This part encloses the machinery beside a chest freezer at front, right and rear. From the chest's right face (x), its front (y) and the floor (z), in mm:

- Outside: x to 496, y 0 to 806, from z = 25. A deck closes it at z = 825 as far as y = 386; a hood at 927 behind.
- Chest face: 5 mm pins at y = 10 (z = 120, 440, 780) and y = 796 (z = 620, 780); M4 studs at y = 796 (z = 140, 300, 440).
- Front intake for a 270 mm fan at x = 243, z = 334.
- Filter, 4 mm thick, slides in from the right at y = 20, z = 46 to 610.
- Screwed covers: right, 718 x 550, centred y = 424, z = 331; rear, 420 x 520, centred x = 248, z = 350.
- Rear, z = 700: M20 gland at x = 410; 12 mm switches at 355 and 315.
- Rear, self-clinching M4 earth studs: x = 450 (z = 740, 780) and x = 410 (z = 780).
- 400 a year.

Three walls with openings on each suit one laser-cut blank of 1.2 mm DC01, folded round the machinery and powder coated. The visible corners are then folds without seams.

Flanges turn in against the chest. The front one has only holes for pins, since no hand reaches behind it. The rear one also takes three nuts, beside the rear opening through which they are tightened.

The intake is 608 slots, mostly 19 x 7 mm, in staggered rows. They open 0.077 m², against 0.057 m² for the fan's bore, and the webs of 5 mm keep the face stiff. The filter's slot is 6 mm wide.

The side opening is 668 x 500 mm and leaves a 25 mm border under its cover; the rear one leaves 22 mm. Clinch nuts in these borders give the thin sheet its threads.

Front and side fold in by 15 mm at the bottom, which stiffens the free edge. At the top, 24 mm flanges meet the deck and hood for welding. The rear wall has no such flange: the hood's edges butt against its inner face. A wall that ended at z = 924.6 and started at x = 2.4 would leave gaps of 1.2 mm to the hood's 1.2 mm sheet, too wide to weld well. So it rises to z = 927 and, from the hood's lower edge at z = 813, starts at x = 0. A 3 mm notch below that parts it from the chest flange's fold. Its upper corner is rounded by 2.4 mm like the hood's fold, and the side's top flange runs on to within 0.1 mm of it.

The part in FreeCAD (millimetres):

```python
"""Housing. Front, side and rear in one wrap. Here x starts at the chest's left end; the chest's right face is at x = 1530."""

import math

import FreeCAD as App
import Part
from FreeCAD import Vector

WIDTH, DEPTH, CHEST = 2026, 806, 1530
BOTTOM = 25  # ground clearance over the sunk castors
RIM = BOTTOM + 800
TOP = RIM + 102
SHEET, FLANGE, FOOT_FLANGE = 1.2, 24, 15
BEND = 2 * SHEET  # outer radius of a fold
MIDDLE, HOOD_Y = (CHEST + WIDTH) / 2, 386
GRILLE_X, GRILLE_Z = 1773, BOTTOM + 33
SLOT_L, SLOT_H, SLOT_END, SLOT_PITCH, ROW_PITCH, SLOTS, ROWS = 19, 7, 7, 24, 12, 13, 45
FILTER_Y = 20
FILTER_SLOT = 6
FILTER_Z = (BOTTOM + 21, BOTTOM + 585)
COVER_Y, COVER_Z, COVER_L, COVER_H = 424, BOTTOM + 306, 718, 550
COVER_HOLES = [(COVER_Y + y, COVER_Z + z) for y in (-338, 0, 338) for z in (-264, 264)]
COVER_HOLES += [(COVER_Y + y, COVER_Z) for y in (-348, 348)]
VENT_W, VENT_H, VENT_Z = 420, 520, 350  # rear grille
VENT_HOLES = [(MIDDLE + s * (VENT_W / 2 - 10), VENT_Z + t * (VENT_H / 2 - 10)) for s in (-1, 1) for t in (-1, 1)]
HOUSING_FLANGE, HOUSING_STUDS = 22, [(DEPTH - 10, z) for z in (140, 300, 440)]  # nuts only beside the rear opening, pins elsewhere
HOUSING_PINS = [(10, z) for z in (120, 440, 780)] + [(DEPTH - 10, z) for z in (620, 780)]
GLAND_AT, SWITCHES_AT = (1940, 700), [(1885, 700), (1845, 700)]  # mains switch, battery switch
EARTHS_AT = [(1980, 740), (1980, 780), (1940, 780)]
CLEAR = {3: 3.4, 4: 4.5, 5: 5.5, 6: 6.6, 8: 9, 10: 11}
CLINCH_HOLE = 5.4


def along(axis, a, b, c):
    """The point a, b of a section, at c along its axis. Sections are drawn in y, z for X; x, z for Y; x, y for Z."""
    return {"X": Vector(c, a, b), "Y": Vector(a, c, b), "Z": Vector(a, b, c)}[axis]


def rounded(points, r):
    """The edges of an open line with its right-angled corners rounded."""
    edges, start = [], points[0]
    for a, b, c in zip(points, points[1:], points[2:]):
        u, v = (a - b).normalize(), (c - b).normalize()
        first, last = b + u * r, b + v * r
        middle = b + (u + v) * (r * (1 - math.sqrt(0.5)))
        edges += [Part.LineSegment(start, first).toShape(), Part.Arc(first, middle, last).toShape()]
        start = last
    return edges + [Part.LineSegment(start, points[-1]).toShape()]


def strip(axis, points, start, end):
    """A folded sheet. The points follow its outer face; the metal lies to their left."""
    q = [Vector(*v, 0) for v in points]
    left = [Vector(0, 0, 1).cross((b - a).normalize()) for a, b in zip(q, q[1:])]
    inner = [v + (m + n) * (SHEET / (1 + m.dot(n))) for v, m, n in zip(q, left[:1] + left, left + left[-1:])]
    outer = [along(axis, v.x, v.y, start) for v in q]
    inner = [along(axis, v.x, v.y, start) for v in reversed(inner)]
    edges = rounded(outer, BEND) + [Part.LineSegment(outer[-1], inner[0]).toShape()]
    edges += rounded(inner, SHEET) + [Part.LineSegment(inner[-1], outer[0]).toShape()]
    return Part.Face(Part.Wire(edges)).extrude(along(axis, 0, 0, end - start))


def rounds(axis, spots, d, start, end):
    return [Part.makeCylinder(d / 2, end - start, along(axis, a, b, start), along(axis, 0, 0, 1)) for a, b in spots]


def pads(axis, spots, w, h, start, end, r=0):
    size = along(axis, w, h, end - start)
    boxes = [Part.makeBox(size.x, size.y, size.z, along(axis, a - w / 2, b - h / 2, start)) for a, b in spots]
    if r:
        boxes = [s.makeFillet(r, [e for e in s.Edges if abs(e.Length - (end - start)) < 1e-6]) for s in boxes]
    return boxes


def block(x, y, z):
    return Part.makeBox(x[1] - x[0], y[1] - y[0], z[1] - z[0], Vector(x[0], y[0], z[0]))


def grille_slots():
    """Whole slots and end slots; every other row is shifted by half a pitch."""
    whole = [(GRILLE_X + (i - (SLOTS - 2 + row % 2) / 2) * SLOT_PITCH, GRILLE_Z + row * ROW_PITCH) for row in range(ROWS) for i in range(SLOTS - 1 + row % 2)]
    reach = ((SLOTS - 1) * SLOT_PITCH + SLOT_L - SLOT_END) / 2
    return whole, [(GRILLE_X + s * reach, GRILLE_Z + row * ROW_PITCH) for row in range(0, ROWS, 2) for s in (-1, 1)]


side, rear, gap = (WIDTH - SHEET, WIDTH), (DEPTH - SHEET, DEPTH), BEND + SHEET
whole, ends = grille_slots()

p = strip("Z", [(CHEST, HOUSING_FLANGE), (CHEST, 0), (WIDTH, 0), (WIDTH, DEPTH), (CHEST, DEPTH), (CHEST, DEPTH - FLANGE)], BOTTOM + BEND, TOP - BEND)
p = p.cut(block((CHEST, WIDTH), (0, HOOD_Y), (RIM - BEND, TOP)))
p = p.cut(block((CHEST, CHEST + BEND), (HOOD_Y, DEPTH), (RIM - 15, TOP)))
p = p.fuse(strip("X", [(FLANGE, RIM), (0, RIM), (0, BOTTOM), (FOOT_FLANGE, BOTTOM)], CHEST + gap, WIDTH - gap)).removeSplitter()
p = p.fuse(strip("Y", [(WIDTH - FOOT_FLANGE, BOTTOM), (WIDTH, BOTTOM), (WIDTH, RIM)], FOOT_FLANGE + 1, DEPTH - gap)).removeSplitter()
p = p.cut(block(side, (0, HOOD_Y), (RIM - BEND, TOP)))
p = p.fuse(strip("Y", [(WIDTH, RIM - 10), (WIDTH, RIM), (WIDTH - FLANGE, RIM)], FLANGE + 1, HOOD_Y - 1.5)).removeSplitter()
p = p.fuse(strip("Y", [(WIDTH, RIM), (WIDTH, TOP), (WIDTH - FLANGE, TOP)], HOOD_Y, DEPTH - gap)).removeSplitter()

back = block((CHEST, WIDTH - gap), rear, (RIM - 12, TOP))  # the hood's edges butt against it; a notch below parts it from the flange's fold
back = back.makeFillet(BEND, [e for e in back.Edges if e.BoundBox.XMax < CHEST + 1 and e.BoundBox.ZMin > TOP - 1])  # like the hood's fold
p = p.fuse(back).removeSplitter()
p = p.fuse(block((WIDTH - FLANGE, WIDTH - gap), (DEPTH - FLANGE, DEPTH - SHEET - 0.1), (TOP - SHEET, TOP))).removeSplitter()  # the side's flange runs on to the rear wall

holes = pads("X", [(FILTER_Y, sum(FILTER_Z) / 2)], FILTER_SLOT, FILTER_Z[1] - FILTER_Z[0], *side)
holes += pads("X", [(COVER_Y, COVER_Z)], COVER_L - 50, COVER_H - 50, *side, 10)  # service opening
holes += rounds("X", COVER_HOLES, CLINCH_HOLE, *side)
holes += rounds("X", HOUSING_STUDS, CLEAR[4], CHEST, CHEST + SHEET)
holes += rounds("X", HOUSING_PINS, CLEAR[5], CHEST, CHEST + SHEET)
holes += pads("Y", [(MIDDLE, VENT_Z)], VENT_W - 44, VENT_H - 44, *rear, 10)  # rear openings
holes += rounds("Y", VENT_HOLES, CLINCH_HOLE, *rear)
for spots, d in (([GLAND_AT], 20.4), (SWITCHES_AT, 12.4), (EARTHS_AT, 4)):
    holes += rounds("Y", spots, d, *rear)
p = p.cut(holes)
p = p.cut(pads("Y", ends, SLOT_END, SLOT_H, -1, 2) + pads("Y", whole, SLOT_L, SLOT_H, -1, 2))

result = p.removeSplitter()
Part.show(result)
```
